At each lower corner of a robot's covers a blue light strip shows what the robot is doing. This piece brings the light from a circuit board to the outside. The window in the 3 mm cover is 124 mm long, seen from the front, and 10.8 mm high, with 3.5 mm corner radii. Measured from the robot's centre, it runs from 168 to 292 mm out. There the cover's outside changes from a bow of 741 mm radius to a corner of 126 mm. The board is flat, 136 x 16 mm, with LEDs along its middle and two M3 screws 124 mm apart; it must be replaceable. Left and right corners are mirror images. The strip gets wiped with wet cloths. Each robot has four, so 1,200 a year.

Opal acrylic spreads the separate LEDs into an even strip. I cut the outline from 10 mm sheet by laser, which leaves the edge polished, and that edge is what people see. The two screw holes in the back edge are drilled and tapped afterwards. Laser and tap leave stress in the acrylic, which glue and cleaners can turn into fine cracks, so each piece is then annealed at 80 °C for about four hours and cooled slowly before it is glued. It follows the cover's bow and corner, flush with the outside.

The nose is 117 mm long as seen from the front. A flat sheet has square edges, so the nose stops where the window's rounded corners begin. That leaves 3.5 mm open at each end, and the 10 mm sheet leaves 0.4 mm above and below. Only the ends have a shoulder behind them, so if the gap stayed open, a wet cloth could press water through the two long slots to the board. Once the lens is glued in, I therefore fill the gap all round with clear neutral-cure silicone. It is pressed in from outside until it shows behind the wall along both slots, wiped flush, and left to cure for a day before the board goes on. Behind the wall the piece widens to 154 mm. These shoulders lie against the cover's inside, where it is glued.

The back is straight, so a flat board fits. A recess 110 mm long and 3 mm deep makes room for the LEDs, and M3 threads in the acrylic let the board come off while the lens stays. Top and bottom are alike, so turning the piece over makes it fit the opposite corner.

CAD program (OpenSCAD, mm):

```openscad
// Lens. A light guide: its nose stands in the window, its shoulders lie behind the wall, its back carries the light board.
//
// The origin is the middle of the back, not the robot's centre: x runs along the back, y outward, z up.
// The gap between nose and window is filled all round with clear silicone, which isn't drawn.

$fn = 96;
eps = 0.01;

LENGTH = 950;  // over the bumpers; radii of corners and bowed ends
WIDTH = 650;
CORNER = 135;
BOW = 750;
SHELL_IN = 8;
SHELL_LOW = 66;
WALL = 3;
DRAFT = 1.5;  // the covers' walls lean in to leave the forming tool
LAMP_Z = 116;
LAMP_H = 10;
LAMP_FROM = 168;
LAMP_TO = 292;
LAMP_ROUND = 3.5;
LIGHT_BOLTS = 124;
LENS_L = 154;
LENS_RECESS = [110, 3];
LENS_BACK = 24;
PITCH = 0.5;  // M3

CORNER_X = WIDTH / 2 - CORNER;
BOW_Y = LENGTH / 2 - BOW;
CORNER_Y = BOW_Y + sqrt(pow(BOW - CORNER, 2) - pow(CORNER_X, 2));
BOW_ANGLE = asin(CORNER_X / (BOW - CORNER));

// How far the covers' outside lies within the bumper's outline at that height.
function inset_at(z) = SHELL_IN + (z - SHELL_LOW) * tan(DRAFT);

// The plan outline's distance from the axle at x.
function end_y(x, inset) =
    abs(x) < (BOW - inset) * sin(BOW_ANGLE)
        ? BOW_Y + sqrt(pow(BOW - inset, 2) - x * x)
        : CORNER_Y + sqrt(pow(CORNER - inset, 2) - pow(abs(x) - CORNER_X, 2));

function arc(centre, r, from, to) =
    [for (i = [0 : $fn]) let (a = from + (to - from) * i / $fn) centre + r * [cos(a), sin(a)]];

// The chord behind the rear left lens: x along it, y outward.
module lamp_frame() {
    a = [LAMP_FROM - 8, end_y(LAMP_FROM - 8, LENS_BACK)];
    b = [LAMP_TO - 8, end_y(LAMP_TO - 8, LENS_BACK)];
    rotate(-atan2(b[1] - a[1], b[0] - a[0]))
        translate(-(a + b) / 2)
            children();
}

// Blind thread down from the origin, with the tap drill three pitches deeper.
module tapped(d, depth) {
    r = (d - PITCH) / 2;
    end = depth + 3 * PITCH;
    rotate_extrude()
        polygon([[0, eps], [d / 2, eps], [d / 2, -depth], [r, -depth], [r, -end], [0, -end - 0.6 * r]]);
}

// The robot's outline from above, that far within the bumpers.
module plan(inset) {
    r = CORNER - inset;
    hull()
        for (turn = [0, 180])
            rotate(turn)
                polygon(concat(
                    arc([CORNER_X, CORNER_Y], r, 0, 90 - BOW_ANGLE),
                    arc([0, BOW_Y], BOW - inset, 90 - BOW_ANGLE, 90 + BOW_ANGLE),
                    arc([-CORNER_X, CORNER_Y], r, 90 + BOW_ANGLE, 180)
                ));
}

module profile() {
    difference() {
        intersection() {
            lamp_frame() {
                // nose
                intersection() {
                    plan(inset_at(LAMP_Z));
                    translate([(LAMP_FROM + LAMP_TO) / 2, 0])
                        square([LAMP_TO - LAMP_FROM - 2 * LAMP_ROUND, LENGTH], center = true);
                }
                // shoulders
                plan(inset_at(LAMP_Z + LAMP_H / 2) + WALL + 0.1);
            }
            translate([-LENS_L / 2, 0])
                square([LENS_L, 50]);
        }
        square([LENS_RECESS[0], 2 * LENS_RECESS[1]], center = true);
    }
}

difference() {
    linear_extrude(height = LAMP_H, center = true)
        profile();
    for (side = [-1, 1])
        translate([side * LIGHT_BOLTS / 2, 0, 0])
            rotate([90, 0, 0])
                tapped(3, 7.5);
}
```
